We need a flange that joins a small vacuum chamber to its gate valve. The valve has a fixed CF100 face to ISO 3669: 152 mm rim, 20 mm thick, 16 holes of 8.4 mm on 130.3 mm. Between the faces lies a flat copper gasket, 2 mm thick, in a 120.6 mm recess. The standard's sealing edge is 115.3 mm across.

On the chamber side comes a tube end, 107 mm outside and 102 mm inside. It must stop 9.5 mm behind the sealing face; from 20.5 mm back the tube is 108 mm.

The flange carries the whole chamber with its pump and arm, about 150 Nm at the face. It sees 1e-8 mbar inside, room air outside and bakes at 150 °C. Users check the gasket with helium. Sixty a year.

The edge has to bite into copper, and the tube joint has to be vacuum-tight, so this is 304L, turned from a forged ring and welded to the tube.

The tube enters a 107.2 mm socket and stands on a step with a 104 mm hole. The weld goes inside, where no gap is left open to the vacuum. With a 1.5 mm throat it sees 150 Nm / (π × 52.8² × 1.5) = 11 MPa. A 0.8 mm bevel leads the tube in.

Welding heat can distort a seal, so face, recess and knife edge are turned last, in one chucking, on the welded chamber. The tip lies 0.65 mm and the floor 1.2 mm under the face: the faces meet first and protect the edge. Its 20° outer flank pushes copper against the recess wall.

Two V-grooves, 0.8 mm deep, run from the recess to the rim between bolt holes and lead helium to the gasket.

CAD program (CadQuery, mm):

```python
"""CF100 flange."""

import cadquery as cq
from math import radians, tan


class Tube:
    def __init__(self, od, bore):
        self.od, self.bore = od, bore


class CF:
    def __init__(self, od, thick, holes, hole, bolt_circle, recess, knife, bore, seat, tube):
        self.od, self.thick = od, thick
        self.holes, self.hole, self.bolt_circle = holes, hole, bolt_circle
        self.recess, self.knife = recess, knife
        self.bore, self.seat, self.tube = bore, seat, tube


BODY = Tube(108, 102)  # the chamber's tube, 108 x 3
BODY_SPIGOT = Tube(107, BODY.bore)  # the body's turned end in the CF100
FIT = 0.2  # play on the diameter in the socket
EDGE = 0.5  # chamfer on the rim
BEVEL = 0.8  # at the socket's mouth: it leads the tube in
CF100 = CF(152, 20, 16, 8.4, 130.3, 120.6, 115.3, 104, 9.5, BODY_SPIGOT)
KNIFE_TIP, KNIFE_FLOOR = 0.65, 1.2  # under the face
KNIFE_ANGLE = 20  # outer flank to the face, inner flank to the axis
KNIFE_ROOT = 0.5  # radius at the foot of the recess wall
LEAK_GROOVE = 0.8  # depth of the two 90 degree grooves for the helium test


def knife_edge(cf):
    """The gasket recess as (r, z), from the face down its wall, over the knife edge to the floor."""
    slope = tan(radians(KNIFE_ANGLE))
    wall, tip = cf.recess / 2, cf.knife / 2
    return [(wall, 0), (wall, -KNIFE_TIP - (wall - tip) * slope), (tip, -KNIFE_TIP),
            (tip - (KNIFE_FLOOR - KNIFE_TIP) * slope, -KNIFE_FLOOR), (cf.bore / 2, -KNIFE_FLOOR)]


def socket(tube, seat, thick):
    """A tube's socket as (r, z), from its step to its bevelled mouth in the back."""
    r = (tube.od + FIT) / 2
    return [(r, -seat), (r, BEVEL - thick), (r + BEVEL, -thick)]


def rim(od, thick):
    """A flange's chamfered rim as (r, z), from the back to the face."""
    r = od / 2
    return [(r - EDGE, -thick), (r, EDGE - thick), (r, -EDGE), (r - EDGE, 0)]


cf = CF100

points = [*knife_edge(cf), (cf.bore / 2, -cf.seat), *socket(cf.tube, cf.seat, cf.thick),
          *rim(cf.od, cf.thick)]
section = (
    cq.Sketch()
    .polygon([*points, points[0]])
    .vertices(cq.selectors.NearestToPointSelector((*knife_edge(cf)[1], 0)))
    .fillet(KNIFE_ROOT)
    .reset()
)
holes = (
    cq.Workplane("XY")
    .polarArray(cf.bolt_circle / 2, 180 / cf.holes, 360, cf.holes)
    .circle(cf.hole / 2)
    .extrude(-cf.thick)
)
groove = (
    cq.Workplane("YZ")
    .workplane(offset=cf.recess / 2 - LEAK_GROOVE)
    .polyline([(-LEAK_GROOVE, 0), (0, -LEAK_GROOVE), (LEAK_GROOVE, 0)])
    .close()
    .extrude(cf.od / 2)
)
flange = (
    cq.Workplane("XZ")
    .placeSketch(section)
    .revolve(360, (0, 0, 0), (0, 1, 0))
    .cut(holes)
    .cut(groove)
    .cut(groove.mirror("YZ"))
)

result = flange
```
